An electric rope winch stands on two cross members of a wheeled conveyor's lifting frame. This is the shorter one, and 300 are needed a year. It spans 1,078 mm along its middle line between the flat inner faces of two side members, which spread apart by 4.8° each toward the other cross member. Measured from the right-hand end on that line, two of the winch's M10 bolts go through at 78 and 222 mm. Each runs in a welded-in sleeve, 18 mm outside and 40 mm long, that takes the bolt's squeeze. With the rope at its overload limit, the winch tips and pulls this member up with 4 kN, shared by the two bolts. It stands in the open.

The sleeves are 40 mm long, so a tube 40 mm high lets them end flush with both faces. I use 40 × 40 × 2.5 square tube in S235, sawn with a 4.8° mitre at each end so that it butts fully on the side members.

The sleeve holes are 18.25 mm and go through both walls: enough play to push a sleeve in, and a narrow gap to weld. They also make the weakest section. Taking the ends as simply supported, the far reaction is 2 kN × (78 + 222) / 1,078 = 0.56 kN, which bends the tube at the second hole with 0.56 × 0.856 = 0.48 kN m. The drilled tube has about 2.5 cm³ there, so the stress is 190 MPa against a yield of 235. The welded-in sleeves and the fixed ends both reduce it.

The model, in CadQuery:

```python
"""Short winch bearer."""

import math
import cadquery as cq

BAR = 40
BAR_T = 2.5
PIVOT_X = 428
LEG = 50
LOW_L, LOW_AXLE_X = 2360, 625
WINCH_X = 389
WINCH_U = 1700
WINCH_BOLT_XS = (-72, 72)
BOLT_SLEEVE_HOLE = 18.25
BEARER_U = WINCH_U - 70


def rounded_bar(size, radius, length):
    """A square bar along y with rounded corners, with BAR to spare at each end."""
    return (
        cq.Workplane("XY", origin=(0, -BAR, 0))
        .box(size, length + 2 * BAR, size, centered=(True, False, True))
        .edges("|Y")
        .fillet(radius)
    )


# The bearer runs between the inner faces of the two leaning legs
slope = (LOW_AXLE_X - PIVOT_X) / LOW_L
end_x = PIVOT_X + slope * BEARER_U - LEG / 2 * math.hypot(1, slope)
length = 2 * end_x
mitre = BAR * slope

tube = rounded_bar(BAR, 2 * BAR_T, length).cut(rounded_bar(BAR - 2 * BAR_T, BAR_T, length))

outline = (
    cq.Workplane("XY")
    .polyline([(-BAR, mitre), (BAR, -mitre), (BAR, length + mitre), (-BAR, length - mitre)])
    .close()
    .extrude(BAR, both=True)
)

bolt_holes = (
    cq.Workplane("XY")
    .pushPoints([(0, end_x - WINCH_X - x) for x in WINCH_BOLT_XS])
    .circle(BOLT_SLEEVE_HOLE / 2)
    .extrude(BAR, both=True)
)

result = tube.intersect(outline).cut(bolt_holes)
```
